A lidar on a vehicle's corner sits inside a U-shaped guard band. The band needs a floor that carries the lidar.

Datum: wall face, on the guard's centre line.
- A back plate's front face lies 5 mm out.
- The band's inner sides are 49 mm either side of the line, and its half-round nose is centred 78 mm out with the same radius. Band and plate are 5052 sheet; the floor is joined to both for good.
- Lidar: 0.27 kg, base 65 mm square, centred 70 mm out. Four M3 threads on a 36 mm square in its underside, 8 mm deep.
- The guard is open at the top, so rain must run out.
- Knocks from branches arrive through the band.
- 40 a year.

The floor does two jobs: it holds a light sensor and braces the band against knocks. A flat plate of 5052-H32, 3 mm thick, does both, and welds to the band and the back plate because they are the same alloy.

Its outline follows the band's inside with 0.1 mm of gap, so it drops in and locates itself before welding. Four 3.4 mm holes take the lidar's M3 screws from below. An M3 × 8 screw then reaches 5 mm into the lidar's threads.

The drain is a 12.5 mm hole, 18 mm from the wall. The lidar's base begins 37.5 mm out, so the hole stays open behind it with 13 mm to spare. Everything is cut in one pass on the laser, with no bend.

The part in build123d (millimetres):

```python
"""Dome guard floor."""

from build123d import *

GUARD_T = 3
GUARD_BACK = 5
DOME_GUARD, FLAT_GUARD = (52, 78, 70), (58, 112, 90)  # nose radius, nose centre, sensor centre
LIDAR_SCREWS = 36
PLUG_HOLE = 20
Z = Vector(0, 0, 1)
LOW = (Align.CENTER, Align.CENTER, Align.MIN)
CLEAR = {3: 3.4, 4: 4.5, 5: 5.5, 6: 6.6, 8: 9, 10: 11, 12: 13.5}
SIDES = (-1, 1)


def frame(origin, z, x=None):
    """A place whose z points one way and whose x another."""
    return Plane(origin, x_dir=x, z_dir=z).location


def grid(dx, dy, x=0, y=0):
    """Four corners of a rectangle, or two ends of a line."""
    return sorted({(x + a * dx / 2, y + b * dy / 2) for a in SIDES for b in SIDES})


def at_z(points, z):
    return [(x, y, z) for x, y in points]


def rod(d, points, along, length, mode=Mode.ADD):
    with Locations(*[frame(p, along) for p in points]):
        Cylinder(d / 2, length, align=LOW, mode=mode)


def drill(d, points, along, depth):
    rod(d, points, along, depth, Mode.SUBTRACT)


def guard_outline(radius, centre):
    with BuildSketch(mode=Mode.PRIVATE) as outline:
        with BuildLine():
            Polyline((radius, centre), (radius, GUARD_BACK), (-radius, GUARD_BACK), (-radius, centre))
            ThreePointArc((radius, centre), (0, centre + radius), (-radius, centre))
        make_face()
    return outline.sketch


guard = DOME_GUARD
holes = True

with BuildPart() as floor:
    extrude(guard_outline(guard[0] - GUARD_T - 0.1, guard[1]), amount=GUARD_T, dir=Z)
    if holes:
        drill(CLEAR[3], at_z(grid(LIDAR_SCREWS, LIDAR_SCREWS, 0, guard[2]), 0), Z, GUARD_T)
        d, y = (PLUG_HOLE, guard[2]) if guard == FLAT_GUARD else (12.5, 18)
        drill(d, [(0, y, 0)], Z, GUARD_T)  # the drain; a floor for FLAT_GUARD would have a hole for its sensor's lead instead

result = floor.part
```
